- A sprung strut on each side holds a robot's hose flap open. This part ties the strut's boss to the flap's side.
- Datum: the strut pin's axis, on the outer face of the flap's side.
- The side is 2 mm stainless sheet. It runs 37 mm above the axis and 29 mm below. Behind it only 5 mm are free before insulation, so nothing can be held from there.
- The boss is round steel, 28 mm across, and is welded to this part on the axis.
- The strut pulls 300 N, nearly along the flap's length, with its middle line 36 mm outside this part's outer face.
- Boss and part must come off with hand tools, as the catch on the boss wears.
- Hose water and fire reach it.
- Make 120 a year.

With the strut 36 mm out, its pull tries to peel the part off the sheet: 300 N × 39 mm = 11.7 N m at the flap's face. The plate is therefore longest along the pull, 58 × 36 mm.

Four 5.5 mm holes for M5 screws stand 44 mm apart lengthwise and 22 mm across. Each screw of the loaded pair holds 11.7 / 0.044 / 2 = 133 N. The screws go in from outside, into nuts clinched in the flap's side, since nobody can reach behind it.

The plate is 3 mm stainless 310S, a heat-resistant grade, since fire reaches it. It bends between the boss's edge and the screws, 8 mm away: 266 N × 8 mm on a section 36 × 3 mm gives 39 MPa. It is a flat laser-cut piece with 3 mm corners, and the boss is welded to its middle.

The part in OpenSCAD (millimetres):

```openscad
// Strut plate.

$fn = 96;

HULL_T = 3;
STRUT_SCREWS = [for (x = [-22, 22], y = [-11, 11]) [x, y]];
eps = 0.01;

// Holes along z, from span[0] to span[1].
module holes(d, points, span) {
    for (p = points)
        translate([p[0], p[1], span[0] - eps])
            cylinder(d = d, h = span[1] - span[0] + 2 * eps);
}

module rounded_plate(length, width, radius) {
    offset(r = radius)
        square([length - 2 * radius, width - 2 * radius], center = true);
}

difference() {
    linear_extrude(height = HULL_T)
        rounded_plate(58, 36, 3);
    holes(5.5, STRUT_SCREWS, [0, HULL_T]);
}
```
